- Holds a stepper motor inside a hollow beam; the motor drives a carriage by a toothed belt.
- Datum: the motor's axis, at its mounting face. The shaft points to the rear.
- Motor: pilot 22, four M3 threads on a 31 mm square.
- The beam's rear wall is 26 behind the face, with holes for M4 at 18 left and right, level with the axis. A floor lies 21.5 below the axis, a roof 32 above.
- The pulley is 16 across. The belt, 6 wide, is centred 20 behind the face. Its runs leave to the right, 6.4 above and below the axis; their teeth reach 1 inward.
- A rubber buffer, 8 across, needs a seat facing right: 22 right of the axis, 27.5 above it, 4 behind the face. It takes 300 N for an instant.
- To the left, the beam ends 22 from the axis.
- 500 a year, for indoor use.

The motor's face and the wall that carries it are 26 mm apart, and pulley and belt run between them. So I make a plate for the motor, with two posts to the wall, milled from 6061 in one piece. The motor's face is milled first. Posts and pilot bore then come from one set-up, with the plate lying on that face: so the posts' ends are parallel to it, which keeps the shaft square to the wall.

The plate is 44 x 53 and 8 thick. It stands on the floor, so it can't turn about its screws. It rises to 31.5 above the axis, where its right edge is the buffer's seat.

The right post has to stand inside the belt's loop. At 8 x 8 it leaves 1.4 mm to the teeth above and below. The posts are 28 apart inside, so the pulley has 6 mm on each side.

Each post has an M4 thread, 9 deep, for a screw through the wall. The buffer's 300 N push each post sideways with 150 N. As they act 27.5 above the posts, they also tip the plate onto its lower left corner, and pull the right post up with 300 x 27.5 / 40 = 206 N. As a free arm 18 long, that post sees at most (150 + 206) x 18 / 82 = 78 MPa.

The model, in CadQuery:

```python
"""X motor bracket."""

import cadquery as cq

REAR_WALL = (87, 90)
WEB = (30, 34)
NEMA_PITCH = 31
NEMA_PILOT = 22
NEMA_HOLES = [(a * NEMA_PITCH / 2, b * NEMA_PITCH / 2) for a in (-1, 1) for b in (-1, 1)]
X_MOTOR_Y = 61
X_BELT_Z = 55.5
X_BRACKET_W, X_BRACKET_T, X_BRACKET_LEG, X_BRACKET_PITCH = 44, 8, 8, 36
X_PLATE_Z = (81, 87)
PITCH = {2: 0.4, 2.5: 0.45, 3: 0.5, 4: 0.7, 5: 0.8, 6: 1, 10: 1}
CLEARANCE = {2: 2.4, 3: 3.4, 4: 4.5, 5: 5.5}


def pair(x, other):
    return [(-x, other), (x, other)]


def tap_blind(level, d, depth):
    """Cutter for a blind tapped hole that enters at y = level and runs towards -y."""
    drill = d - PITCH[d]
    end = level - depth - 3 * PITCH[d]
    return (
        cq.Workplane("XY")
        .polyline([
            (0, level),
            (d / 2, level),
            (d / 2, level - depth),
            (drill / 2, level - depth),
            (drill / 2, end),
            (0, end - 0.3 * drill),
        ])
        .close()
        .revolve(360, (0, 0), (0, 1))
    )


reach = REAR_WALL[0] - X_MOTOR_Y
bottom, top = WEB[1] - X_BELT_Z, X_PLATE_Z[1] - X_BELT_Z

bracket = (
    cq.Workplane("XZ")
    .moveTo(0, (bottom + top) / 2)
    .rect(X_BRACKET_W, top - bottom)
    .extrude(-X_BRACKET_T)
    .pushPoints(pair(X_BRACKET_PITCH / 2, 0))
    .rect(X_BRACKET_LEG, X_BRACKET_LEG)
    .extrude(-reach)
    .pushPoints([(0, 0)])
    .cskHole(NEMA_PILOT + 0.1, NEMA_PILOT + 0.1 + 2 * 0.3, 90)
    .pushPoints(NEMA_HOLES)
    .hole(CLEARANCE[3])
)
for x, z in pair(X_BRACKET_PITCH / 2, 0):
    bracket = bracket.cut(tap_blind(reach, 4, 9).translate((x, 0, z)))

result = bracket
```
